The dump bed's tail gate is locked by a sliding bolt at each side. This part, on the side of the bed, receives the bolt.

Datum is the bolt's axis, which runs across the machine. The part sits against the flat outer face of an upright box rib. The rib's rear edge is 65 mm ahead of the axis, and the rib is 250 wide. The bolt is 25 in diameter up to 12 outside that face, then tapers to 13 over its last 10. A 14 mm hose has its centre line 265 ahead of the axis, and another stretch of it runs 105 below.

The gate may arrive a few millimetres out of place. If a full bed is tipped with the gate locked, the bolt pulls rearward with 23 kN. Mud and gravel are normal. 20 a year.

The pull runs along the face of the rib, so a flat strap in line with it is enough: 12 mm S355, laser-cut, tumbled and welded to the rib. The bolt's full diameter then fills the whole thickness.

The strap is 90 mm high and 255 long. It laps the rib by 145 mm for its welds and ends 48 mm short of the hose ahead.

The hole is 28 mm, 3 more than the bolt. The 13 mm tip still finds it with the gate 7 mm out of place, and the taper pulls the gate home.

At 23 kN the section beside the hole carries 23,000 / ((90 − 28) × 12) = 31 MPa, and the bolt presses with 77 MPa. The 20 mm corner radii leave nothing sharp on the outside of the bed.

The model, in build123d:

```python
"""Gate catch."""

from build123d import *

PLATE = 12
GATE_PLAY = 3
GATE_BOLT_D = 25
WAY = {"x": (1, 0, 0), "y": (0, 1, 0), "z": (0, 0, 1)}


def across(axis, at):
    return {"x": Plane.YZ.offset(at), "y": Plane.XZ.offset(-at), "z": Plane.XY.offset(at)}[axis]


def both(size):
    return (-size / 2, size / 2)


def span(pair):
    return pair[1] - pair[0]


def frame(us, vs, r=0):
    """The corners of a rectangle."""
    return [(us[0], vs[0], r), (us[1], vs[0], r), (us[1], vs[1], r), (us[0], vs[1], r)]


def outline(points):
    with BuildSketch() as sketch:
        Polygon(*[p[:2] for p in points], align=None)
        for p in points:
            if len(p) > 2 and p[2]:
                fillet(sketch.vertices().sort_by_distance((p[0], p[1], 0))[0], p[2])
    return sketch.sketch


def discs(d, centres):
    with BuildSketch() as sketch:
        with Locations(*centres):
            Circle(d / 2)
    return sketch.sketch


def slab(axis, ends, shape, mode=Mode.ADD):
    """Extrudes a sketch, or the outline through a list of points, between two places on the axis."""
    sketch = outline(shape) if isinstance(shape, list) else shape
    extrude(across(axis, ends[0]) * sketch, amount=span(ends), dir=WAY[axis], mode=mode)


def holes(axis, ends, d, centres=((0, 0),)):
    slab(axis, ends, discs(d, centres), Mode.SUBTRACT)


with BuildPart() as catch:
    slab("y", both(PLATE), frame((-45, 210), both(90), 20))
    holes("y", both(PLATE), GATE_BOLT_D + GATE_PLAY)

result = catch.part
```
